- Ends a survey drone's fixed left wing; carries a rotor arm and the removable panel. 60 a year, outdoors.
- Datum: main spar axis, inboard face; mm.
- Outline: 52 long, 12.5% thick, 3% camber, chord plane 6 below. Edges 59 ahead and 182 aft inboard; 56 and 177 outboard.
- Spars: 14 mm tube, and 10 mm at 75 aft, ending 51 out. The panel's 11.8 and 7.8 tubes slide into them.
- Rotor arm: M3 screws from below, 16 and 38 out, 18 ahead, seats 15.6 below. It lifts 24 N, 158 ahead.
- Its plugs face forward, 1.5 below: 11 round at 31.2 out, 6 × 11 at 20.2 out.
- Outer face: latch frame 24 × 24 × 4.5, centred 22 aft, top 16 up, with an 8 × 16 leg 12 deep; connector 11 × 5, 10 deep, 47.5 aft.
- Aileron: from 26 out, nose radius 7.2, ±20°. Hinge there 120.5 aft, 1.6 below, running 4.1° forward; 2 mm pin, 16 mm knuckle at 43 out.

The rotor pulls on this short piece with 24 N × 158 mm = 3.8 N·m, while screws, hinge and latch load it in other directions. Sintered PA12 suits that, since it has no weak layers, and it forms all the pockets without a tool.

The skin is 0.8 mm. The spars' sleeves and webs are 1.3 mm. Over each arm screw stands a 1.3 mm rib: the outer one runs back to the main spar, the inner one to the rear spar, so the screws pull on carbon and not on skin.

The arm needs flat faces on a curved wing. Two rails, 9 mm wide, give it seats underneath. A 23.4 × 14 mm boss on the leading edge locates it and holds both plugs.

The fixed spars enter 51 mm and stop on the last millimetre of the end wall, where the bores narrow to 12.2 and 8.2 mm for the panel's tubes. A round cove leaves 0.6 mm about the aileron's nose.

The model, in FreeCAD:

```python
"""Left arm segment.

x runs outboard from the aircraft's middle, y aft, z up from the chord plane; the brief's datum is at (344, 405, 6).
"""

import math
import FreeCAD as App
import Part
from FreeCAD import Vector


class WING:
    """A tapered surface. Each line is (y at x = 0, sweep); thickness and camber are shares of the chord."""

    leading = (321.5, 4)
    trailing = (617, -5)
    hinge = (552, -4.1)
    hinge_z = 4.4
    thickness = 0.125
    camber = 0.03
    flap_nose = 7.2  # radius of the control surface's round nose
    flap_lip = 4  # the skin ends this far ahead of the hinge


WALL = 0.8  # sintered nylon
RIB = 0.9
SEAM_WALL = 1.0
EDGE_R = 0.6  # trailing edges
BOND = 0.1  # room for adhesive
SLIDE = 0.2  # on diameter, round rods and tubes
LEAD_IN = 0.5  # chamfer of a rod's end and of the mouth of its bore
INNER_SEAM = 344
PANEL_JOINT = 396
SPAR_Z, SPARS = 6, [(405, 14, 12), (480, 10, 8)]  # y, centre spar, outer spar
CENTRE_SPAR_L = 790  # it stops on the end ribs of both arm segments
MOTOR_DUCT_Y, MOTOR_DUCT_Z, SERVO_DUCT_Y = 375.5, 4.5, 452.5
AILERON_X = (370, 667)
STUB_KNUCKLE = (387, 16)
HINGE_D, COVE_GAP = 2, 0.6
STUB_PIN_X = (360, 395)
LATCH_Y = 427
LATCH_Z = 22
LATCH = 24
LATCH_LEG_X = 12
ARM_X = 371
ARM_RIB = 1.3
ARM_SCREW_Y = 387
ARM_SCREW_X = 11
ARM_SCREW_Z = -9.6
ARM_SEAT_Y, ARM_SEAT_W = (358, 396), 9  # two flat rails under the wing
ARM_BOSS_Y, ARM_BOSS = (346, 362), (23.4, 14)  # on the leading edge: it pilots the arm and holds its two connectors
MOTOR_CONNECTOR_X, TILT_CONNECTOR_X = 4.2, -6.8
CONNECTOR_D = 11
TILT_CONNECTOR = (6, 11)
PLUG = (10, 11, 5)
PLUG_SEAT = 11.4
PLUG_WINDOW = 8.4
INSERT_D = 4
INSERT_L = 5
UP = Vector(0, 0, 1)
AFT = Vector(0, 1, 0)
LEFT = Vector(1, 0, 0)
RIGHT = Vector(-1, 0, 0)
HERE = App.Placement()
FAR = 1500


def about(half, middle=0):
    return middle - half, middle + half


def block(x, y, z, at=HERE):
    """A box between limits."""
    size = [max(v) - min(v) for v in (x, y, z)]
    return Part.makeBox(*size, Vector(min(x), min(y), min(z))).transformed(at.toMatrix())


def pegs(points, way, d, length, at=HERE):
    """Cylinders that start at the points."""
    way = at.Rotation.multVec(way)
    return [Part.makeCylinder(d / 2, length, at.multVec(Vector(*p)), way) for p in points]


def lead_ins(points, way, d, size=LEAD_IN, at=HERE):
    """Chamfers the mouths of bores that start at the points."""
    way = at.Rotation.multVec(way)
    return [
        Part.makeCone(d / 2 + 2 * size, d / 2 - size, 3 * size, at.multVec(Vector(*p)) - way * size, way)
        for p in points
    ]


def prism(corners, way, at=HERE):
    """An extruded polygon."""
    outline = Part.Face(Part.makePolygon(corners + corners[:1]))
    return outline.extrude(way).transformed(at.toMatrix())


def carve(shape, tools):
    """Cuts the tools from the shape, one after the other."""
    for tool in tools:
        shape = shape.cut(tool)
    return shape.removeSplitter()


def swept(line, x):
    return line[0] + x * math.tan(math.radians(line[1]))


def foil_point(leading, trailing, q):
    """A point of the four-digit section: q runs from 1 at the upper trailing edge through 0 at the nose to -1."""
    chord, t = trailing - EDGE_R - leading, q * q
    half = 5 * WING.thickness * chord * (0.2969 * abs(q) - 0.126 * t - 0.3516 * t**2 + 0.2843 * t**3 - 0.1036 * t**4) + EDGE_R * t
    mean = WING.camber * chord * (1 - ((t - 0.4) / (0.4 if t < 0.4 else 0.6)) ** 2)
    return Vector(0, leading + chord * t, mean + math.copysign(half, q))


def foil_section(x, inset=0):
    """The section at x; with an inset, the room inside it, which ends where the skins nearly meet."""
    leading, trailing = swept(WING.leading, x), swept(WING.trailing, x)
    end = math.sqrt(1 - (inset - 0.1) / (1.17 * WING.thickness * (trailing - leading))) if inset > 0 else 1
    shares = [(math.sin(math.pi * k / 24) + k / 12) / 2 for k in range(-12, 13)]
    points = []
    for q in (-end * share for share in shares):
        run = foil_point(leading, trailing, q - 1e-4) - foil_point(leading, trailing, q + 1e-4)
        run.normalize()
        points.append(foil_point(leading, trailing, q) + Vector(x, -run.z * inset, run.y * inset))
    skin = Part.BSplineCurve()
    skin.interpolate(Points=points, Parameters=shares)
    if inset:
        tail = Part.LineSegment(points[-1], points[0])
    else:
        tail = Part.Arc(points[-1], (points[0] + points[-1]) * 0.5 + Vector(0, 0.85 * EDGE_R, 0), points[0])
    return Part.Wire([skin.toShape(), tail.toShape()])


def foil_body(inner, outer):
    return Part.makeLoft([foil_section(x) for x in (inner, outer)], True, True)


def room_stations(rib, mouth, wall, land=SEAM_WALL):
    """Places and walls along a segment that has a rib at one end and is open at the other."""
    way = math.copysign(1, mouth - rib)
    return [(rib + way * RIB, wall), (mouth - way * (2 * land + 0.1), wall), (mouth - way * (land - 0.1), land), (mouth + way, land)]


def foil_room(rib, mouth, wall):
    return Part.makeLoft([foil_section(x, inset) for x, inset in room_stations(rib, mouth, wall)], True, True)


def hinge_at(x):
    """A frame on the hinge line, with its x along the line."""
    return App.Placement(Vector(x, swept(WING.hinge, x), WING.hinge_z), App.Rotation(UP, WING.hinge[1]))


LATCH_AT = App.Placement(Vector(PANEL_JOINT, LATCH_Y, LATCH_Z), App.Rotation())
WING_PLUG_AT = App.Placement(Vector(PANEL_JOINT, SERVO_DUCT_Y, SPAR_Z), App.Rotation())


def spar_webs(spars, z, wall):
    """Leaves in a room a shear web and a sleeve for each spar."""
    webs = [block((-FAR, FAR), about(wall / 2, y), about(40)) for y, _ in spars]
    for y, d in spars:
        webs += pegs([(-100, y, z)], LEFT, d + SLIDE + 2 * wall, 1000)
    return webs


def spar_bores(spars, z, x, way, depth, size=LEAD_IN):
    """Bores that the spars enter at x."""
    bores = []
    for y, d in spars:
        bores += pegs([(x, y, z)], way, d + SLIDE, depth)
        bores += lead_ins([(x, y, z)], way, d + SLIDE, size)
    return bores


def flap_gap(span, grow=0):
    """The cove and the cut-out in which a control surface swings."""
    at = hinge_at(span[0])
    cove = pegs([(-40, 0, 0)], LEFT, 2 * (WING.flap_nose + COVE_GAP + grow), 400, at)[0]
    gap = cove.fuse(block((-40, 360), (-WING.flap_lip - grow, 120), about(30), at)).removeSplitter()
    return gap.common(block((span[0] - grow, span[1] + grow), about(FAR), about(FAR)))


def knuckle_slots(knuckles):
    cove = WING.flap_nose + COVE_GAP
    slots = []
    for x, length in knuckles:
        end, half = length / 2 - 2 + BOND, 1.2 + BOND
        corners = [(-end - 2, 0), (-end, -half), (end, -half), (end + 2, 0), (end, half), (-end, half)]
        slots.append(prism([Vector(u, 0, v) for u, v in corners], Vector(0, -cove - 5, 0), hinge_at(x)))
    return slots


def plug_block(at, span):
    return block(span, about(PLUG[1] / 2 + BOND + RIB), about(PLUG[2] / 2 + BOND + RIB), at)


def plug_hole(at):
    """A pocket whose floor stops the connector, with a window that passes the plug on its lead."""
    return [
        block(about(PLUG[0]), about(PLUG[1] / 2 + BOND), about(PLUG[2] / 2 + BOND), at),
        block(about(PLUG[0] + 4), about(PLUG_WINDOW / 2), about(PLUG[2] / 2 + BOND), at),
    ]


CENTRE_SPARS, OUTER_SPARS = [(y, d) for y, d, _ in SPARS], [(y, d) for y, _, d in SPARS]


def latch_block():
    return block(about(LATCH + 1.2), about(LATCH / 2 + 1.2), (-5.5, 5), LATCH_AT)


def latch_pocket():
    pocket = [block(about(LATCH + BOND), about(LATCH / 2 + BOND), (-4.5, 5), LATCH_AT)]
    near, far, half = LATCH_LEG_X - 4 - BOND, LATCH_LEG_X + 4 + BOND, 8 + BOND
    for side in (1, -1):  # pointed like the panel's half, which is printed from filament without support; sintering does not need it
        corners = [(near, -half), (far, -half), (LATCH - 0.5, 0), (far, half), (near, half)]
        pocket.append(prism([Vector(side * x, y, -7) for x, y in corners], Vector(0, 0, 7), LATCH_AT))
    return pocket


def arm_screws(z):
    return [(x, ARM_SCREW_Y, z) for x in about(ARM_SCREW_X, ARM_X)]


def arm_seats(y):
    return [block(about(ARM_SEAT_W / 2, x), y, (ARM_SCREW_Z, -5)) for x in about(ARM_SCREW_X, ARM_X)]


def arm_boss(y):
    return block(about(ARM_BOSS[0] / 2, ARM_X), y, about(ARM_BOSS[1] / 2, MOTOR_DUCT_Z))


def arm_connector(x, y=ARM_BOSS_Y[0]):
    return ARM_X + x, y, MOTOR_DUCT_Z


def arm_segment():
    """The stronger end of the centre wing, which carries the motor arm and the latch."""
    pin = hinge_at(STUB_PIN_X[0])

    # lead the arm's screws into both spars
    ducts = pegs(
        [(INNER_SEAM, y, z) for y, z in ((MOTOR_DUCT_Y, MOTOR_DUCT_Z), (LATCH_Y, 3), (SERVO_DUCT_Y, SPAR_Z))],
        LEFT, 13, 60,
    )
    ribs = [
        carve(block(about(ARM_RIB / 2, x), (0, y), about(40)), ducts)
        for x, (y, _) in zip(about(ARM_SCREW_X, ARM_X), reversed(CENTRE_SPARS))
    ]

    room = carve(foil_room(PANEL_JOINT, INNER_SEAM, WALL), [
        *spar_webs(CENTRE_SPARS, SPAR_Z, ARM_RIB),
        flap_gap(AILERON_X, RIB),
        latch_block(),
        plug_block(WING_PLUG_AT, (-PLUG_SEAT, 1)),
        *pegs(arm_screws(-15), UP, 2 * INSERT_D, ARM_SCREW_Z + 23),
        arm_boss(ARM_BOSS_Y),
        *ribs,
        *pegs([(-2, 0, 0)], LEFT, 5, 13, pin),
    ])

    segment = foil_body(INNER_SEAM, PANEL_JOINT)
    for pad in arm_seats(ARM_SEAT_Y) + [arm_boss(ARM_BOSS_Y)]:
        segment = segment.fuse(pad)
    return carve(segment.removeSplitter(), [
        room,
        flap_gap(AILERON_X),
        *spar_bores(CENTRE_SPARS, SPAR_Z, INNER_SEAM, LEFT, CENTRE_SPAR_L / 2 - INNER_SEAM),
        *spar_bores(OUTER_SPARS, SPAR_Z, PANEL_JOINT, RIGHT, 2, 0.3),
        *knuckle_slots([STUB_KNUCKLE]),
        *latch_pocket(),
        *plug_hole(WING_PLUG_AT),
        *pegs([(-0.5, 0, 0)], LEFT, HINGE_D + BOND, 15, pin),
        *lead_ins([(0, 0, 0)], RIGHT, HINGE_D + BOND, at=hinge_at(AILERON_X[0])),
        *pegs(arm_screws(ARM_SCREW_Z), UP, INSERT_D, INSERT_L + 2),
        *pegs([arm_connector(MOTOR_CONNECTOR_X)], AFT, CONNECTOR_D + SLIDE, ARM_BOSS_Y[1] - ARM_BOSS_Y[0]),
        block(about(TILT_CONNECTOR[0] / 2 + BOND, ARM_X + TILT_CONNECTOR_X), ARM_BOSS_Y, about(TILT_CONNECTOR[1] / 2 + BOND, MOTOR_DUCT_Z)),
    ])


result = arm_segment()
Part.show(result)
```
